Three conductors run behind the six sockets of a rack power strip, one each for live, neutral and earth. One piece should serve all three.

Lengths are from the first socket's tongue.
- Six tongues at a pitch of 42.8 mm, each 4 wide and up to 0.8 thick, turned 45 degrees to the row. They are soldered in and stand 1.6 beyond the conductor's front face.
- The channel is 8.4 wide at its narrowest.
- At the left, two leads of up to 1.5 mm² are soldered on, clear of the first socket's moulding, which reaches up to 32.1 left. The earth conductor takes a third lead beyond the last tongue.
- Current: 10 A, all of which may pass the first tongue, at no more than 5 A/mm².
- 90,000 a year.

Flat strip with holes is all the job needs, so I stamp it from brass C260, which solders well. It is 6 wide, 1 thick and 269 long.

Each tongue gets a slot 5 × 1 overall, slanted at 45 degrees. The slots set the width. They leave 1.09 mm to each edge, so the current squeezes through 2.2 mm², which is 4.6 A/mm² at 10 A. A 5 mm strip would leave 0.59 on each side, over 8 A/mm², and less than a thickness of metal for the die. At 6 mm the bar still has room in its channel, and at 1 mm thick the tongues stand 0.6 through for the solder.

Leads hook into 2 mm eyes. Two lie 34 and 39 left of the first slot, just clear of the socket's moulding. The third is 10 beyond the last slot. Live and neutral leave it empty, which costs nothing and keeps one die for all three.

The part in CadQuery (millimetres):

```python
"""Bus bar. The origin is the first socket's slot."""

import cadquery as cq

SOCKET_W = 42.8
SOCKETS = 6
TURN = 45
TAIL_W = 4
BAR_W, BAR_T, BAR_LEAD, BAR_END = 6, 1, 42, 13
BAR_RUN = (SOCKETS - 1) * SOCKET_W
BAR_SLOT, BAR_EYE, BAR_EYES = 1, 2, (-39, -34, BAR_RUN + 10)

bar = (
    cq.Workplane("XY")
    .moveTo(-BAR_LEAD, 0)
    .box(BAR_LEAD + BAR_RUN + BAR_END, BAR_W, BAR_T, centered=(False, True, False))
    .pushPoints([(i * SOCKET_W, 0) for i in range(SOCKETS)])
    .slot2D(TAIL_W + BAR_SLOT, BAR_SLOT, -TURN)
    .cutBlind(BAR_T)
    .pushPoints([(x, 0) for x in BAR_EYES])
    .circle(BAR_EYE / 2)
    .cutBlind(BAR_T)
)

result = bar
```
